- Clamps the outer ring of the tilt bearing in a robot's wrist.
- Bearing: 100 mm outside, 70 mm bore, outer ring from 82 mm outward. Its front face is the datum.
- The housing lies 0.1 mm behind that face, out to 132 mm across, with twelve M4 threads on a 108 mm circle.
- A hub turns inside and in front: 79 mm across through the middle, and an annular recess from 80 to 120 mm whose floor is 7 mm ahead of the datum. Nothing may touch it.
- Tilting moment up to 210 N m, from either side.
- It runs in grease; 100 are needed a year.

Only 7 mm of height is free, so the ring is 6.5 mm thick and the screw heads must sink into it. Counterbores of 8 mm, 4 mm deep, bring the M4 heads flush and leave 2.5 mm beneath them. That thin floor is why I use C45 steel and not aluminium.

The 92 mm bore covers the bearing's outer ring by 4 mm all round and stays at least 6 mm clear of the turning hub. The outside is 119 mm, 0.5 mm inside the hub's recess.

The ring lies on the bearing, and the housing is 0.1 mm short of it. But the screws stand 4 mm outside the bearing and tip the ring: 6 kN on each would lower its rim by some 0.4 mm, so from about 1.5 kN the rim rests on the housing as well. The bearing then gets 1.5 + 4.5 × 5.5 / 9.5 = 4.1 kN per screw, not the full 6. At 210 N m the worst screw sees 4 × 210 / (12 × 0.108) = 650 N, about a tenth of a 6 kN preload and a sixth of what clamps the bearing, which thus stays held.

It is turned, then drilled and counterbored from one side, and blackened.

The part in build123d (millimetres):

```python
"""Retainer. The datum, the bearing's front face, lies at z = -74; the ring's back rests on it, and the screw heads sink in from +z."""

import math
from typing import NamedTuple
from build123d import *

CENTRE = ((0, 0),)
ADD = Mode.ADD
CUT = Mode.SUBTRACT
G18, G14, G12 = 9.73, 13.16, 20.96  # major diameters of the pipe threads G1/8, G1/4 and G1/2, ISO 228
PITCH = {3: 0.5, 4: 0.7, 5: 0.8, 6: 1, 8: 1.25, 10: 1.5, 12: 1.75, 16: 2, 20: 2.5, G18: 0.907, G14: 1.337, G12: 1.814}
CLEAR = {3: 3.4, 4: 4.5, 5: 5.5, 6: 6.6, 8: 9, 10: 11, 12: 13.5, 16: 18, 20: 22}
LEAD_IN = 0.5  # chamfer of bores, spigots and shaft ends


def circle_of(across, count, start=0, step=None, at=(0, 0)):
    """Spots on a pitch circle."""
    turns = [math.radians(start + k * (step or 360 / count)) for k in range(count)]
    return [(at[0] + across / 2 * math.cos(t), at[1] + across / 2 * math.sin(t)) for t in turns]


def point(side, level, spot=(0, 0)):
    place = list(spot[:2])
    place.insert("XYZ".index(side[-1]), level)
    return Vector(*place)


def sign(side):
    return -1 if side[0] == "-" else 1


def way(side):
    return point(side, sign(side))


def plane(axis, level):
    return Plane(point(axis, level), x_dir=point(axis, 0, (1, 0)), z_dir=way({"Y": "-Y"}.get(axis[-1], axis[-1])))


def on(side, level, spots=CENTRE):
    """Places on a face, each with its z pointing out of the face."""
    return [Plane(point(side, level, spot), x_dir=point(side, 0, (1, 0)), z_dir=way(side)).location for spot in spots]


def arcs_of(corners):
    """Start, middle and end of the arc at each corner (u, v, radius)."""
    spots, arcs = [Vector(*c[:2]) for c in corners], []
    for k, corner in enumerate(corners):
        here, r = spots[k], corner[2] if len(corner) > 2 else 0
        back, ahead = (spots[k - 1] - here).normalized(), (spots[(k + 1) % len(spots)] - here).normalized()
        half = math.radians(back.get_angle(ahead)) / 2
        arcs.append((here + back * (r / math.tan(half)), here + (back + ahead).normalized() * (r / math.sin(half) - r), here + ahead * (r / math.tan(half))) if r else (here,) * 3)
    return arcs


def sketch(axis, level, shape, spot=(0, 0)):
    """A circle (shape: its diameter) or a polygon with rounded corners."""
    if isinstance(shape, (int, float)):
        rim = Wire.make_circle(shape / 2)
    else:
        arcs, edges = arcs_of(shape), []
        for arc, following in zip(arcs, arcs[1:] + arcs[:1]):
            if (arc[0] - arc[2]).length > 1e-6:
                edges.append(Edge.make_three_point_arc(*arc))
            if (arc[2] - following[0]).length > 1e-6:
                edges.append(Edge.make_line(arc[2], following[0]))
        rim = Wire(edges)
    return plane(axis, level) * Pos(*spot) * Face(rim)


def pad(axis, shape, a, b, spots=CENTRE, mode=ADD):
    """Extrudes a sketch from level a to level b."""
    extrude([sketch(axis, min(a, b), shape, spot) for spot in spots], abs(b - a), dir=way(axis[-1]), mode=mode)


def spin(axis, profile, spot=(0, 0), mode=ADD):
    """Revolves a profile of (diameter, level) or (diameter, level, corner radius)."""
    origin, radial = point(axis, 0, spot), point(axis, 0, (-1, 0))
    half = sketch("Z", 0, [(d / 2, *rest) for d, *rest in profile])
    revolve(Plane(origin, x_dir=radial, z_dir=radial.cross(way(axis))) * half, Axis(origin, way(axis)), mode=mode)


def steps(start, *lands, bore=False, edge=LEAD_IN):
    """A turned contour from its lands (diameter, level at which it ends), with a chamfer on every outer edge."""
    out, contour = -1 if bore else 1, []
    for k, (d, end) in enumerate(lands):
        rises = [out * (d - lands[j][0]) / 2 if 0 <= j < len(lands) else 2 * edge for j in (k - 1, k + 1)]
        first, last = (min(edge, rise / 2) for rise in rises)
        contour += [(d - 2 * out * first, start), (d, start + first)] if first > 0 else [(d, start)]
        contour += [(d, end - last), (d - 2 * out * last, end)] if last > 0 else [(d, end)]
        start = end
    return contour


def turned(outside, inside=None):
    """A piece turned about z, from its two contours."""
    spin("Z", outside + (inside or [(0, outside[0][1]), (0, outside[-1][1])])[::-1])


class Cut(NamedTuple):
    """One machined feature."""
    kind: str
    side: str
    level: float
    spots: list
    size: object
    depth: float
    stock: float = 0  # metal that stands above the level
    cored: float = 0  # diameter that is open already


def drilled(side, level, spots, d, depth):
    return Cut("drill", side, level, spots, d, depth)


def sunk(side, level, spots, d, depth):
    """A counterbore or spot face."""
    return Cut("sink", side, level, spots, d, depth)


def pilot_of(cut):
    """Diameter and depth of the drilled hole under a tap or reamer."""
    if cut.kind == "tap":
        core = cut.size - PITCH[cut.size] + 0.01
        return round(core, 1) if core < 13 else round(2 * core) / 2, cut.depth + 2.5 * PITCH[cut.size]
    return (round(cut.size, 1) - (0.1 if cut.size < 13 else 0.5), cut.depth + 1) if cut.kind == "ream" else (cut.size, cut.depth)


def machine(cuts):
    for cut in cuts:
        if cut.kind in ("face", "pocket", "sink", "slot"):
            pad(cut.side, cut.size, cut.level - sign(cut.side) * cut.depth, cut.level + sign(cut.side) * cut.stock, cut.spots, CUT)
            continue
        if cut.kind == "boss":
            extrude(sketch(cut.side, cut.level, 1000) - sketch(cut.side, cut.level, cut.size), cut.depth, dir=-way(cut.side), mode=CUT)
            spin(cut.side[1], [(cut.size - 2 * LEAD_IN, cut.level), (cut.size, cut.level), (cut.size, cut.level - sign(cut.side) * LEAD_IN)], mode=CUT)
            continue
        r, (d, deep) = cut.size / 2, pilot_of(cut)
        tip = [(d / 2, -deep), (0, -deep - 0.3 * d)]
        hole = [(r, 0), (r, -cut.depth), (d / 2, -cut.depth), *tip] if d < cut.size - 0.2 else [(r, 0), (r, -deep), tip[1]]
        wall = [(r + LEAD_IN, 0), (r, -LEAD_IN), (r, -deep), (0, -deep)] if cut.kind == "seat" else hole
        tool = Solid.revolve(sketch("Y", 0, [(0, 0), *wall]), 360, Axis.Z)
        add([place * tool for place in on(cut.side, cut.level, cut.spots)], mode=CUT)


J5_BEARING_AT = -74
BEARING_SHOULDER = 92
RETAINER_SCREWS = circle_of(108, 12, 15)
RETAINER_TOP = J5_BEARING_AT + 6.5
RETAINER_SEAT = J5_BEARING_AT + 2.5
RETAINER = steps(J5_BEARING_AT, (119, RETAINER_TOP), edge=0.3), steps(J5_BEARING_AT, (BEARING_SHOULDER, RETAINER_TOP), bore=True, edge=0.3)
RETAINER_CUTS = [sunk("+Z", RETAINER_TOP, RETAINER_SCREWS, 8, RETAINER_TOP - RETAINER_SEAT), drilled("+Z", RETAINER_SEAT, RETAINER_SCREWS, CLEAR[4], 3)]

with BuildPart() as retainer:
    turned(*RETAINER)
    machine(RETAINER_CUTS)

result = retainer.part
```
